- Job: hang an exoskeleton's hip fork under a curved rail and pass the joint's torque to it.
- Datum: hip axis for heights, thigh's middle plane sideways. The rail's centre is 146 mm inward.
- Rail: underside at height 63.1; tracks at radius 128 to 138.4 and 151.6 to 166.
- Four cam followers, 13 × 10 mm, on 13 mm studs (5 mm shank, M5 end), run under it with 0.05 mm play.
- Two M6 screws from above, at radius 145, 5° either side of the middle, clamp a spacer on this part 0.5 mm below the rail, and over the spacer a plate with four more such followers, which run on top of the rail and bear the weight.
- Fork: two 9.53 mm plates, top edges at height 49.5, inner faces 16.97 mm inward and 4.97 mm outward. Each has M5 holes at ±11 mm and a 5 mm dowel between, at height 44.5. The inner plate's top edge has M5 threads at ±18 mm.
- A 74 mm pulley sits between them on the hip axis, fixed to the inner plate.
- Load: 39 N m, reversing, through the inner plate; 150 N down.
- Two yearly.

The torque arrives through one plate's top edge, so the part is a tee: a flange for the edge to butt against, and a web between the plates. It is milled from a 6061 block, with both faces of the web cut from one zero, since they set the fork's width of 21.94 mm.

The flange is 13.1 mm thick, from height 49.5 to 62.6. Over the inner plate it widens to 48 mm, and two sunk M5 screws draw that plate up. Tipping about the plate's end, the far screw takes 39 / 0.042 = 0.93 kN, a modest load for M5. The web's cross screws and a pressed dowel locate both plates.

The web ends at height 40, 3 mm above the pulley's rim. Two straight-sided arms, with a flat for each seat, carry the rollers on radial studs, staggered at 15° and 11.5° because opposite studs would meet. Each plain shank has a reamed seat. Tipping puts about 0.3 kN on each loaded roller.

The part in CadQuery (millimetres):

```python
"""Hip carriage."""

import math
import cadquery as cq

PLATE = 7.94
CLEAR = {3: 3.4, 4: 4.5, 5: 5.5, 6: 6.6, 10: 11}  # clearance holes
PITCH = {3: 0.5, 4: 0.7, 5: 0.8, 6: 1, 8: 1.25, 10: 1.5}
CORE = {3: 2.5, 4: 3.3, 5: 4.2, 6: 5, 10: 8.5}  # tap drills
GAP = 1
PIN_PRESS = 0.03
HIP_OUT = 146
DOWEL_D = 5
RAIL_R = 145
RAIL_Z = 63.1
ROLLER_D = 13
ROLLER_PLAY = 0.05
ROLLER_BORE = (5.02, 6)
BAR_IN = 138
BAR_OUT = 152
BAR_ARC = 17
BAR_LIFT = 0.5
INNER_ARC = 15
OUTER_ARC = 11.5
CLAMP_ARC = 5
CARRIAGE_HALF, CARRIAGE_Z, FORK_T, FORK_SCREWS, FORK_Z = 20, (40, 49.5, RAIL_Z - BAR_LIFT), 9.53, 11, 44.5
WEB_HALF, CHEEK_HALF, CHEEK_SCREWS, CHEEK_LEDGE, CHEEK_SINK = 18, 24, 18, 2, (9.5, 5.5)  # the screws down into the cheek's top edge
PULLEY_T = 12
FACE = PLATE / 2
U_PULLEY = -FACE - GAP - PULLEY_T / 2
U_CHEEK, U_HIP_PLATE = U_PULLEY - PULLEY_T / 2, FACE + GAP  # the fork's inner faces


def sin(degrees):
    return math.sin(math.radians(degrees))


def cos(degrees):
    return math.cos(math.radians(degrees))


def polar(r, angle, centre=(0, 0)):
    return centre[0] + r * cos(angle), centre[1] + r * sin(angle)


def both(points):
    """The points and their mirror images across the middle."""
    return [(s * a, b) for a, b in points for s in (-1, 1)]


def blind(part, d, depth, points, face):
    return part.copyWorkplane(cq.Workplane(face)).pushPoints(points).hole(d, depth)


def tapped(part, size, depth, points, face):
    part = blind(part, size, depth, points, face)
    return blind(part, CORE[size], depth + 3 * PITCH[size], points, face)


CLAMP_SCREWS = both([polar(RAIL_R, 90 - CLAMP_ARC)])
BAR_ROLLERS = [(polar(r, 90 + k * arc), polar(way, 90 + k * arc)) for r, arc, way in ((BAR_IN, INNER_ARC, -1), (BAR_OUT, OUTER_ARC, 1)) for k in (-1, 1)]  # seat, axis
ROLLER_Z = ROLLER_D / 2 + ROLLER_PLAY - BAR_LIFT  # their axes, from the face of the bar that lies toward the rail
CHEEK_TOPS = both([(CHEEK_SCREWS, U_CHEEK - FORK_T / 2)])


def bar_corners():
    """A roller bar's outline about the hip: each roller's seat is a flat, square to the rail's radius."""
    right = [polar(r / cos(at - arc), 90 - at) for r, arc, at in
             ((BAR_IN, INNER_ARC, INNER_ARC / 2), (BAR_IN, INNER_ARC, BAR_ARC), (BAR_OUT, OUTER_ARC, BAR_ARC), (BAR_OUT, OUTER_ARC, OUTER_ARC / 2))]
    return right + [(-x, y) for x, y in right[::-1]]


def roller_seat(part, face):
    """Feature: a reamed seat for a stud's plain shank, and its thread beyond."""
    part = blind(part, *ROLLER_BORE, [(0, 0)], face)
    return blind(part, 5, BAR_OUT - BAR_IN + 1, [(0, 0)], face)


def roller_threads(part, y, z):
    """Feature: a bar's four seats, with the hip's centre at y."""
    for (x, out), axis in BAR_ROLLERS:
        part = roller_seat(part, cq.Plane(origin=(x, y + out, z), normal=(*axis, 0)))
    return part


def make_hip_carriage():
    """A tee under the rail: the fork's outer plate (hip plate) and inner plate (cheek) lie against its web and butt on its flange, whose two arms carry four rollers. y is outward."""
    low, shoulder, top = CARRIAGE_Z
    middle, web = (U_CHEEK + U_HIP_PLATE) / 2, U_HIP_PLATE - U_CHEEK
    thick = top - shoulder

    flange = (
        cq.Workplane("XY", origin=(0, -HIP_OUT, shoulder))
        .polyline(bar_corners())
        .close()
        .extrude(thick)
    )
    fork = cq.Workplane("XY", origin=(0, middle, shoulder)).box(
        2 * CARRIAGE_HALF, web + 2 * FORK_T, thick, centered=(True, True, False)
    )
    cheek = cq.Workplane("XY", origin=(0, U_CHEEK - FORK_T - CHEEK_LEDGE, shoulder)).box(
        2 * CHEEK_HALF, web + CHEEK_LEDGE, thick, centered=(True, False, False)
    )
    part = (
        flange.union(fork)
        .union(cheek)
        .edges("|Z")
        .filter(lambda e: round(abs(e.Center().x), 2) in (CARRIAGE_HALF, CHEEK_HALF))
        .fillet(3.5)
    )
    part = part.union(
        cq.Workplane("XY", origin=(0, middle, low)).box(
            2 * WEB_HALF, web, shoulder - low, centered=(True, True, False)
        )
    )

    top_face = cq.Plane(origin=(0, 0, top), xDir=(1, 0, 0), normal=(0, 0, 1))
    part = (
        part.copyWorkplane(cq.Workplane(top_face))
        .pushPoints(CHEEK_TOPS)
        .cboreHole(CLEAR[5], *CHEEK_SINK)
    )
    part = tapped(part, 6, 11, [(x, y - HIP_OUT) for x, y in CLAMP_SCREWS], top_face)
    part = roller_threads(part, -HIP_OUT, top - ROLLER_Z)

    face = cq.Plane(origin=(0, middle + web / 2, FORK_Z), xDir=(1, 0, 0), normal=(0, 1, 0))
    part = blind(part, 5, web, both([(FORK_SCREWS, 0)]), face)
    return blind(part, DOWEL_D - PIN_PRESS, web, [(0, 0)], face)


result = make_hip_carriage()
```
